The shaft joins a moulded plastic crank to the first gear of a hand generator. Distances are from its gear end.

- Gear: 5.05 mm bore, from 0.7 to 6.5 mm, driven by a 2 mm cross pin at 3 mm.
- Two M5 thrust washers: 5.3 mm bore, 1 mm thick each, from 6.5 to 8.5 mm, between the gear and the inner bearing.
- Two bearings: 5.1 mm bore, 7.6 mm long, centred at 12.4 and 28.5 mm.
- E-clip to DIN 6799, size 4, against the inner bearing's rear: its groove starts at 16.3 mm.
- Crank: moulded onto the shaft from 32.7 mm outward, with a hub 17.8 mm long that closes over the end.

Gear, washers and bearings go on from the gear end after the crank is moulded.

Torque is 0.85 N m, both ways. A leaning hand puts 100 N across the shaft's line at 62.3 mm, and may try to pull the crank off. Dry rooms. Quantity: 50,000 a year.

Bending decides the diameter. The 100 N acts 34 mm beyond the middle of the outer bearing, so a 5 mm shaft sees 275 MPa. Drawn free-cutting steel yields at about 400 MPa. At 4 mm the stress would be 540 MPa.

I use plain 5 mm bright bar, 45.2 mm long, with no shoulder. Everything slides on from one end, and the shaft is grooved and parted off in one bar-fed set-up, then cross-drilled 2.05 mm in a jig and zinc plated.

The clip's groove is 4 mm across and 0.75 mm wide. It lies between the bearings, where the bending has dropped to under a third. A second groove, 1.5 mm wide at 41.7 mm, fills with plastic and keeps the crank on. The crank's torque is carried by a knurl rolled in the same set-up; it is not drawn. A 0.3 mm chamfer leads the parts on.

The model, in CadQuery:

```python
"""Crank shaft."""

import cadquery as cq

SLIP = 0.1
END_GAP = 0.15  # beside a face that must not bind
CASE_L = 98
WALL = 2.2
GEAR_X = 66.8
GEAR_HUB_L = 5.8
PIN_X = 69.1
PIN_HOLE = 2.05
SHAFT_D, SHAFT_X, SHAFT_L, CHAMFER = 5, 66.1, 45.2, 0.3  # bright bar h9; the moulded bores take the play
BEARING_L = 7.6
COLLAR_T = 2.2
SLOT_W = COLLAR_T + SLIP + END_GAP
WASHER_X, WASHER_T = GEAR_X + GEAR_HUB_L, 1
BEARING_XS = [WASHER_X + 2 * WASHER_T + SLIP + BEARING_L / 2, CASE_L - WALL - SLOT_W / 2]
CLIP_X = BEARING_XS[0] + BEARING_L / 2 + SLIP
GROOVE_D = 4
GROOVE_W = 0.75
ANCHOR_AT, ANCHOR_W = SHAFT_L - 3.5, 1.5  # a groove beyond the knurl keeps the crank on


def make_ring(bore, d, z0, z1):
    return cq.Workplane("XY", origin=(0, 0, z0)).circle(d / 2).circle(bore / 2).extrude(z1 - z0)


shaft = cq.Workplane("XY").circle(SHAFT_D / 2).extrude(SHAFT_L)
shaft = shaft.faces("<Z").edges().chamfer(CHAMFER)
for z, width in ((CLIP_X - SHAFT_X, GROOVE_W), (ANCHOR_AT, ANCHOR_W)):
    shaft = shaft.cut(make_ring(GROOVE_D, 2 * SHAFT_D, z, z + width))

pin_hole = (
    cq.Workplane("XZ", origin=(0, 0, PIN_X - SHAFT_X))
    .circle(PIN_HOLE / 2)
    .extrude(SHAFT_D, both=True)
)

result = shaft.cut(pin_hole)
```
